This part holds a car's countershaft above its main gear. Datum: the countershaft's axis and front end; x across, y to the rear, z up.

- Bearings: 10 x 3 mm at y 0 to 3, and 8 x 3 mm at y 19.3 to 22.3.
- Pinion, cut on the shaft: 9.4 mm across, y 4 to 11. The shaft goes in from the front.
- Main gear: 27.8 mm across, y 5 to 10, axis at x 7.4, z −15.8.
- Floor: z −11.5, with 2 mm screw holes at (x, y) 13.4, −0.2; 13.4, 20.2; −3.6, −3; −9.6, 20.2.
- The gear mesh must be adjustable after assembly, by 0.4 mm or more each way.
- Tooth force: up to 10.8 N, lifting the pinion when driving forward.
- Neighbours: a pulley from y 22.8; a motor of 12.2 mm radius at x −22.6, z 7.7.
- 20 a year.

The tooth force tries to lift the shaft off the floor. With screws on one side only, the bracket would hinge upward and open the mesh. It therefore has four feet, two on each side of the pinion.

The main gear lies 25 degrees off the vertical, so sliding the bracket sideways changes the gears' distance. Slots of ±1.2 mm give 1.2 x sin 25 = 0.5 mm each way.

Two walls hold the bearings, and a hood over the pinion joins them. Below the hood the bracket is open for the main gear. The front wall's hole is 9.56 mm, so the pinion passes through before its bearing goes in; a narrow lip is left to stop the bearing.

Printed PA12 suits this hollow shape at 20 a year. The bearing seats are machined afterwards, 0.05 mm under size for a press fit. The 9.56 mm hole is machined in the same setting as the front seat: a print's tolerance of about 0.2 mm could close it on the pinion, or halve the lip, which is only 0.2 mm wide. The feet are 2.5 mm thick.

The part in OpenSCAD (millimetres):

```openscad
// Counter bracket, drawn from the car's origin: the brief's datum lies at x -7.35, y 13, z 58.27.

$fn = 96;
eps = 0.01;

TYRE_D = 55;
DROOP = 15;  // the wheel centres hang this far under the differentials
SHAFT_Z = TYRE_D / 2 + DROOP;
WELL_Z = 46.8;
GAP = 0.2;  // round printed pieces
SPUR_MODULE = 0.6;
PINION_TEETH = 13;
MAIN_TEETH = 45;
SPUR_SHIFT = 0.3;
COUNTER_LEAN = 25;
SPUR_CENTRES = SPUR_MODULE * (PINION_TEETH + MAIN_TEETH) / 2;
COUNTER = [-SPUR_CENTRES * sin(COUNTER_LEAN), SHAFT_Z + SPUR_CENTRES * cos(COUNTER_LEAN)];
COUNTER_Y = 13;  // the countershaft's front end; its lengths run from there
COUNTER_SEAT = 19.3;
BRACKET_SCREWS = [[6, 12.8], [6, 33.2], [-11, 10], [-17, 33.2]];  // on both sides of the pinion, which the main gear lifts
MESH_SET = 1.2;  // the bracket slides this far each way, to set the mesh
MR84 = [4, 8, 3];
MR106 = [6, 10, 3];
CLEAR_D = 2.3;
PRINTED_UNDER = 0.05;

PINION_R = SPUR_MODULE * (PINION_TEETH / 2 + 1 + SPUR_SHIFT);

front = [COUNTER_Y - 0.4, COUNTER_Y + MR106[2] + 0.8];
rear = [COUNTER_Y + COUNTER_SEAT - 1.4, COUNTER_Y + COUNTER_SEAT + MR84[2]];
x = COUNTER[0];
z = COUNTER[1];

// Extrudes a profile of (x, z) along y.
module pad(start, end) {
    translate([0, end, 0])
        rotate([90, 0, 0])
            linear_extrude(end - start)
                children();
}

// A round hole on the countershaft's line, open at both ends.
module rod(d, start, end) {
    pad(start - eps, end + eps)
        translate(COUNTER)
            circle(d = d);
}

// A hole on the countershaft's line from its mouth at start, with a lead-in chamfer.
module bore(d, start, end, lead = 0.3) {
    depth = abs(end - start);
    translate([x, start, z])
        rotate([end > start ? -90 : 90, 0, 0])
            rotate_extrude()
                polygon([
                    [0, -eps], [d / 2 + lead, -eps], [d / 2 + lead, 0],
                    [d / 2, lead], [d / 2, depth], [0, depth]
                ]);
}

module upright() {
    translate(COUNTER)
        circle(d = 13.2);
    polygon([[x - 5, WELL_Z], [x + 9, WELL_Z], [x + 6, z], [x - 5, z]]);
}

// a hood stays over the pinion
module hood() {
    translate(COUNTER)
        difference() {
            circle(d = 13.2);
            circle(d = 10.4);
            translate([-7, -7])
                square([14, 8]);
        }
}

module feet() {
    difference() {
        for (i = [0 : 3]) {
            screw = BRACKET_SCREWS[i];
            y = i % 2 == 0 ? front : rear;
            tip = screw[0] + sign(screw[0] - x) * (MESH_SET + 2.6);
            low = min(y[0], screw[1] - 2.6);
            translate([min(x, tip), low])
                square([abs(tip - x), y[1] - low]);
        }
        for (screw = BRACKET_SCREWS)
            hull()
                for (slide = [-MESH_SET, MESH_SET])
                    translate([screw[0] + slide, screw[1]])
                        circle(d = CLEAR_D);
    }
}

difference() {
    union() {
        pad(front[1] - eps, rear[0] + eps) hood();
        for (y = [front, rear])
            pad(y[0], y[1]) upright();
        translate([0, 0, WELL_Z])
            linear_extrude(2.5)
                feet();
    }
    bore(MR106[1] - PRINTED_UNDER, front[0], COUNTER_Y + MR106[2]);
    rod(2 * PINION_R + GAP, front[0], front[1]);
    bore(MR84[1] - PRINTED_UNDER, rear[1], COUNTER_Y + COUNTER_SEAT);
    rod(MR84[1] - 1.4, rear[0], rear[1]);
}
```
